This guard covers two neighbouring rotors of a 92 g toy quadcopter; the same piece must fit the front pair and the rear pair. Datum: midway between the two rotor axes, which are 118 apart, at the centre height of the arcs described next; z up, mm.

Round each rotor runs a fixed arc of 1.8 rod at 53 radius. It spans 69° to each side of the arm's line, which points outward and 25° away from the body. Raised seats on it, 2.2° wide, stand at 0°, ±54° and ±60° from that line, with their tops at z 1.43 and their inner faces at 52.15 radius. Struts, 2.4° wide, meet the arc from below at 0° and ±60°. The guard must go on and come off here by hand.

The blades reach 44.3 radius and z 2.15. The whole weight, 0.9 N, on the middle of one rotor's guard must not push it into them. It will also hit walls.

The body's tail comes within 10 of the line between the rear rotors, at the guard's own height. The battery, 25 wide and with its top at z 4.65, slides out there to 38.5 beyond that line.

60,000 a year, in a tool without side cores.

The guard should bend in a knock and spring back, so I use unfilled PA6, injection moulded in one piece. The parting runs along the middle of every rod, so no side core is needed.

Over each rotor, six 1.4 mm spokes carry two rings, of 12.5 and 32.5 mm radius, in a shallow dome. The outer ring stands about 10 mm above the blades' highest point. I estimate that 1.3 N on one hub brings a ring down to the blades, against the 0.9 N asked; this has to be tested. Rods of 1.6 mm lead down to a 2 mm rim.

The inner cross rod lies 7 mm from the line between the rotors, about 2 mm clear of the body's tail. The rim's middle lies 41.8 mm beyond that line, clear of the battery. The 1.5 mm rod that comes down to it there is bowed higher than the others: its middle stands 9.2 mm above the rim, which clears the battery by about 0.5 mm. At the others' 6.8 mm it would dip about 0.6 mm into the battery's top over the last millimetre of the battery's way.

Five clips at each rotor, 0.55 mm thick, catch under the arc from outside. They catch by 0.25 mm, so that their barbs still strip from the tool. Three rigid lugs bear on the inner side of the seats, because the arc would otherwise bow away from the clips and let go.

The part in build123d (millimetres):

```python
"""Top guard. Origin on the rim's level, 2.45 above the brief's datum, midway between its two rotors; -y points away from the body."""

import math
from build123d import *

TRACK = 118
ARM_SWEEP = 25
RIM_R = 53
RIM_D = 2
ARC_D = 1.8
RINGS, RING_D, SPOKE_D, ROD_D = (12.5, 32.5), 1.5, 1.4, 1.6
HUB_Z, RING_Z, SPOKE_BOW = 13.6, 10.5, 0.65  # heights above the rim; the bow is the share of RING_Z at which a rod's middle stands
MIDDLE_BOW = 0.88  # the rod between the rotors stands higher, clear of the battery as it slides out
RIM_END, RIM_TURN = 43, 21.5  # angles at which the rim ends and at which it turns inward
INNER_ROD_Y, STAY_X = 7, 24.3
CLIPS, CLIP_WIDE, CLIP_FOOT = (-54, -4.6, 4.6, 55.4, 64.6), 5.6, 4.2  # angles from the arm's line; their foot below the rim
CLIP_T = 0.55
CLIP_BARB = 0.25
LUGS, SEAT_WIDE, LUG_FOOT = (-54, 0, 60), 2.4, 2.3
RIM_PADS = [(-57, 9), (0, 11), (56, 11)]  # the rim is thicker at the clips: middle, half angle
ARC_BELOW = 2.45


def polar(r, angle):
    return r * math.cos(math.radians(angle)), r * math.sin(math.radians(angle))


def turned(profile, angle=360, start=0):
    """A profile of (radius, z), revolved about z."""
    return Solid.revolve(Face(Wire.make_polygon([(r, 0, z) for r, z in profile])), angle, Axis.Z).rotate(Axis.Z, start)


def pair(shape):
    return [shape, shape.mirror(Plane.YZ)]


def rod(path, d):
    return Solid.sweep(Face(Wire.make_circle(d / 2, Plane(path @ 0, x_dir=(path % 0).cross(Vector(0, 0, 1)).cross(path % 0), z_dir=path % 0))), path)


def dome_z(r):
    """Height of the spokes above the rim, inside the outer ring."""
    drop = HUB_Z - RING_Z
    radius = (RINGS[1] ** 2 + drop ** 2) / (2 * drop)
    return HUB_Z - radius + math.sqrt(radius ** 2 - r ** 2)


def bow(start, end, share=SPOKE_BOW):
    """The arc of a rod from the rings' height down to the rim; both ends are (x, y)."""
    return Edge.make_three_point_arc((*start, RING_Z), ((start[0] + end[0]) / 2, (start[1] + end[1]) / 2, share * RING_Z), (*end, 0))


def front_rim_y(x):
    """The front rim bends inward between the rotors."""
    dx, y = polar(RIM_R, -90 - RIM_TURN)
    radius = (TRACK / 2 + dx) / math.sin(math.radians(RIM_TURN))
    return y - radius * math.cos(math.radians(RIM_TURN)) + math.sqrt(radius ** 2 - x ** 2)


def on_rotor(r, angle):
    x, y = polar(r, angle)
    return TRACK / 2 + x, y


KNOT = on_rotor(RINGS[1], 240 - ARM_SWEEP)  # where ring, spoke, cross rod and stay meet
OVER_ROTOR = Pos(TRACK / 2, 0, 0) * Rot(0, 0, -ARM_SWEEP)


def along_rim(profile, angle, wide):
    return turned([(RIM_R + r, z) for r, z in profile], wide, angle - wide / 2)


def on_rims(profile, angle, wide):
    """A profile of (distance outside the rim, z), swept along a short stretch of both rims."""
    return pair(OVER_ROTOR * along_rim(profile, angle, wide))


spoke = rod(Edge.make_three_point_arc(*[(r, 0, dome_z(r)) for r in (1.45, RINGS[0], RINGS[1])]), SPOKE_D)
face, tip = ARC_D / 2 - 0.02, ARC_D / 2 - CLIP_BARB  # it presses lightly on the arc
back = face + CLIP_T
clip = [(0.2, 0.6), (back - 0.3, 0.6), (back - 0.05, 0.1), (back, -CLIP_FOOT), (face + 0.1, -CLIP_FOOT), (tip, -ARC_BELOW - 0.9), (tip, -ARC_BELOW - 0.67), (face, -ARC_BELOW - 0.3), (face, -1.15), (tip - 0.05, -0.7), (0.2, -0.3)]
lug = [(-0.2, -0.3), (-face, -0.7), (-face - 0.02, 0.25 - LUG_FOOT), (-face - 0.25, -LUG_FOOT), (-1.6, -LUG_FOOT), (-1.65, 1.35), (-0.2, 1.2)]
pad = [(-0.75, 0.3), (0.7, 0.3), (0.45, 1.3), (-0.5, 1.3)]
with BuildPart() as rose:  # the rings and spokes over the right rotor
    add([Solid.make_torus(r, RING_D / 2, Plane.XY.offset(dome_z(r))).rotate(Axis.Z, 30) for r in RINGS])
    add(Pos(0, 0, HUB_Z) * turned([(0, -0.8), (1.4, -0.8), (1.8, -0.5), (1.85, 0), (1.8, 0.5), (1.4, 0.8), (0, 0.8)], start=30))
    add([spoke.rotate(Axis.Z, 60 * k) for k in range(6)])
    add([Solid.make_sphere(0.9, Plane((*polar(RINGS[1], 60 * k), RING_Z))) for k in range(6)])
    add([rod(bow(polar(RINGS[1], a), polar(RIM_R, a)), ROD_D) for a in (-60, 0, 60)])
turn, inner_x = on_rotor(RIM_R, -90 - RIM_TURN), TRACK / 2 - math.sqrt(RINGS[1] ** 2 - INNER_ROD_Y ** 2)
side = Edge.make_three_point_arc(on_rotor(RIM_R, RIM_END), on_rotor(RIM_R, -45), turn)
rim = Wire([side, Edge.make_three_point_arc(turn, (0, front_rim_y(0)), (-turn[0], turn[1])), side.mirror(Plane.YZ)])
with BuildPart() as guard:
    add(rod(rim, RIM_D))
    add(pair(OVER_ROTOR * rose.part))
    add([rod(Edge.make_line((-x, y, RING_Z), (x, y, RING_Z)), ROD_D + 0.1) for x, y in (KNOT, (inner_x, INNER_ROD_Y))])
    add(pair(Solid.make_sphere(0.95, Plane((inner_x, INNER_ROD_Y, RING_Z)))))
    add([rod(Edge.make_line((0, INNER_ROD_Y, RING_Z), (0, KNOT[1], RING_Z)), SPOKE_D), rod(bow((0, KNOT[1]), (0, front_rim_y(0)), MIDDLE_BOW), RING_D)])
    add(pair(rod(bow(KNOT, (STAY_X, front_rim_y(STAY_X))), RING_D)))
    add([c for a in CLIPS for c in on_rims(clip, a, CLIP_WIDE)])
    add([c for a in LUGS for c in on_rims(lug, a, SEAT_WIDE)])
    add([c for a, half in RIM_PADS for c in on_rims(pad, a, 2 * half)])

result = guard.part
```
